If someone runs the load chain of a 3-tonne hoist right out, its last link must stop the load, with 14.7 kN on the strand. We need the piece, 3,000 a year, that joins this link to a 12 mm pin spanning two 5 mm side plates 40 mm apart. The link has 7.1 mm wire, is 23.5 mm wide outside and hangs on an 8.8 mm cross pin with 20.2 mm between head and nut; the piece must swing freely to follow the chain, which hangs slack in normal use, and apart from the chain nothing between the plates stands within 39 mm of the 12 mm pin's axis.

The 12 mm pin bends most if it is loaded at its middle, so the anchor's main task is to spread the load along it. A barrel 38.6 mm long nearly fills the gap between the plates. With supports 45 mm apart the pin then bends to 14,700 x (45/4 - 38.6/8) / 170 = 556 MPa. A plain 20 mm lug would raise that to about 760.

Below the barrel hangs a 20 mm wide fork with a 7.8 mm slot for the link. Its cheeks are 6.1 mm thick, and beside the 9 mm cross hole they carry 14,700 / (2 x 9 x 6.1) = 134 MPa. The holes are 25 mm apart: the link's crown rises 11.5 mm above the cross pin, and 5 mm of steel remains between slot and bore.

Barrel and fork in one piece suit investment casting, in 42CrMo4, drilled and hardened. The bore is 12.5 mm, loose on the pin, because both may bow in hardening.

CAD program (build123d, mm):

```python
"""Tail anchor."""

from build123d import *

GAP = 40
TAIL_PIN_D = 12
ROUGH_PLAY = 0.7
LOAD_CHAIN = (7.1, 21, 23.5)
CHAIN_PIN_D = 9
ANCHOR_L = 25
ANCHOR_W = 20
ANCHOR_R = 9
ANCHOR_BORE = TAIL_PIN_D + 0.5  # loose on its pin, since both may bow in hardening
INSIDE = GAP / 2 - ROUGH_PLAY
drilled = True

with BuildPart() as anchor:
    with BuildSketch():
        with Locations((0, -ANCHOR_L / 2)):
            SlotCenterToCenter(ANCHOR_L, 2 * ANCHOR_R, rotation=90)
    extrude(amount=ANCHOR_W / 2, both=True)
    fillet(anchor.edges().filter_by(Plane.XY), 1)
    with Locations((0, -ANCHOR_L)):
        Box(3 * ANCHOR_R, LOAD_CHAIN[2] + 4, LOAD_CHAIN[0] + ROUGH_PLAY, mode=Mode.SUBTRACT)
    Cylinder(ANCHOR_R - 0.5, 2 * INSIDE)
    if drilled:
        Hole(ANCHOR_BORE / 2)
        with Locations((0, -ANCHOR_L)):
            Hole(CHAIN_PIN_D / 2)

result = anchor.part
```
